A mapping camera looks down through the belly of a hand-launched aircraft, and this holder keeps it in place, cushions it when the aircraft lands at 3 m/s of sink, and lets it be lifted out by hand. The camera body is 74 x 48 x 24 mm, with a central lens 44 mm across that stands 13 mm below it; the bay is 104.2 x 64.8 mm at its mouth and about 1 mm less each way at its floor 17 mm lower, and the floor has a central 51.6 mm hole with a glass filter whose face lies 3.7 mm below that floor and must end up at least 4 mm below the resting lens. A right-angle trigger plug comes out of the camera's front long side and stands out 7.5 mm; it reaches from 9 mm left to 3 mm right of the middle, and its lead runs on to 15 mm right before it turns forward. Loads reach 0.3 kg, other cameras may follow, and 300 are needed a year.

Cushion and grip both come from the material, so the cradle is one block of EPP foam of 45 g/l. I rout it from slab because another camera then needs only a new pocket, not a new mould.

The block is 104.4 x 64.4 x 32 mm. The tapering bay squeezes it, most at its ends, and holds it without fasteners. The pocket is 73.6 mm long for the 74 mm camera, so it grips the ends. Across, it has 0.3 mm of play.

The floor is 14 mm thick, so the lens rests 4.7 mm above the glass. Stopping 0.3 kg from 3 m/s in 3.5 mm takes 386 N on average, which is 0.2 MPa on the 1,870 mm² around the lens hole. The foam's push starts from nothing, so its peak is higher and reaches the 0.25 or so at which the foam crushes. It stops the camera in 3.5 mm if it comes up to that within the first 1.2 mm, which is to be drop-tested. The lens hole is 46 mm, 1 mm clear all round.

Gaps 28 mm wide at both ends give a finger 15 mm of room. A 34 mm gap in the front wall lets the trigger plug lift out with the camera.

The part in CadQuery (millimetres):

```python
"""Camera cradle."""

import cadquery as cq

LEFT, RIGHT = 1, -1
SIDES = (LEFT, RIGHT)
BASE = (True, True, False)
CAMERA = (74, 48, 24)
CAMERA_R = 5
CAMERA_POCKET = (CAMERA[0] - 0.4, CAMERA[1] + 0.3)
TRIGGER_WAY_X, TRIGGER_WAY = -3, 34
CRADLE, CRADLE_R, CRADLE_FLOOR, CRADLE_GRIP = (104.4, 64.4, 32), 6, 14, 28
LENS_D = 44


def block(x, y, wide, long, radius):
    return (
        cq.Workplane("XY")
        .box(wide, long, CRADLE[2], centered=BASE)
        .edges("|Z")
        .fillet(radius)
        .translate((x, y, 0))
    )


def cradle_gaps():
    """Gaps in the cradle's wall, for a finger at each end and for the trigger plug, as (x, y, wide, long, corner radius)."""
    fingers = [(k * (CAMERA[0] + CRADLE[0]) / 4, 0, 28, CRADLE_GRIP, CAMERA_R) for k in SIDES]
    return [*fingers, (TRIGGER_WAY_X, -(CAMERA[1] + CRADLE[1]) / 4, TRIGGER_WAY, 20, CAMERA_R)]


pocket = block(0, 0, *CAMERA_POCKET, CAMERA_R)
for gap in cradle_gaps():
    pocket = pocket.union(block(*gap))

part = block(0, 0, *CRADLE[:2], CRADLE_R).cut(pocket.translate((0, 0, CRADLE_FLOOR)))
lens = cq.Workplane("XY").circle(LENS_D / 2 + 1).extrude(CRADLE_FLOOR)

result = part.cut(lens)
```
